Design the support that holds a six-pole terminal block in front of a reactor's core. It is gripped between nuts on two M4 screws at x = ±58 mm; the datum is midway between them, on the front faces of the rear nuts, and the core's plastic tabs begin 4.6 mm behind it, at |x| = 37 to 63 and |x| under 13. The stiff block, 97 mm wide, 31.4 mm high and flat-backed, is lowered into place last and screwed on from the front, with nobody able to reach behind, and its two M3 screws at x = ±32.8, z = 0 stand 5.2 mm out of its back; a screwdriver pushes back with 150 N on any pole, at x = ±8.2, ±24.6 or ±41 and up to 6 mm above or below the axis, the support must take its earth from the M4 screws in a dry cabinet at 50 °C, and the yearly need is 10,000.

All four screws lie on one line and the block's back is flat, so a flat plate is enough. It is stamped from 2 mm DC01, 125 x 24 mm, and sheared from strip of its own width. Zinc plating keeps the surface conductive, so the nuts earth it.

- **Thickness:** a push on an inner pole bends the plate between the block screws. If it were free to tilt there, the moment would be 150 x 24.6 x 41/65.6 = 2300 Nmm. Over 24 x 2²/6 = 16 mm³ that is 144 MPa, about the lowest yield of DC01, 140 MPa. The plate runs on behind the stiff block, which holds it straighter and lowers the stress. At 1.5 mm the same sum gives 256 MPa.
- **Height:** 24 mm puts metal behind every push, with 6 mm to spare.
- **Threads:** nobody can hold a nut behind the plate, so the M3 holes are tapped. Collars 5 mm wide and 1.2 mm high would lengthen the thread to 3.2 mm, just over one diameter, but they can't be stamped: round a 2.5 mm tapping hole each collar needs 18 mm³ of steel, and the hole yields at most 10 mm³. So the 2 mm plate itself is tapped. That leaves four turns of thread, with about 11 mm² in shear, which strip at 11 x 0.6 x 270 = 1800 N. A screw tightened to 0.5 Nm pulls with about 830 N, and a push on an inner pole adds 150 x 41/65.6 = 94 N.
- **End holes:** 4.5 mm, with play for the M4 screws.

The part in OpenSCAD (millimetres):

```openscad
// Carrier, drawn lying flat: the origin is the brief's datum, Y points up and Z to the front, away from the core.

$fn = 96;

BOLT_X = 58;
BOLT_HOLE = 4.5;
SHEET = 2;
CARRIER_L = 125;
CARRIER_H = 24;
POLE_PITCH = 16.4;
FIXING_X = 2 * POLE_PITCH;
BLOCK_SCREW_D = 3;

module carrier() {
    linear_extrude(SHEET)
        difference() {
            square([CARRIER_L, CARRIER_H], center = true);
            for (x = [-BOLT_X, BOLT_X])
                translate([x, 0]) circle(d = BOLT_HOLE);
            for (x = [-FIXING_X, FIXING_X])
                translate([x, 0]) circle(d = BLOCK_SCREW_D);  // tapped M3
        }
}

carrier();
```
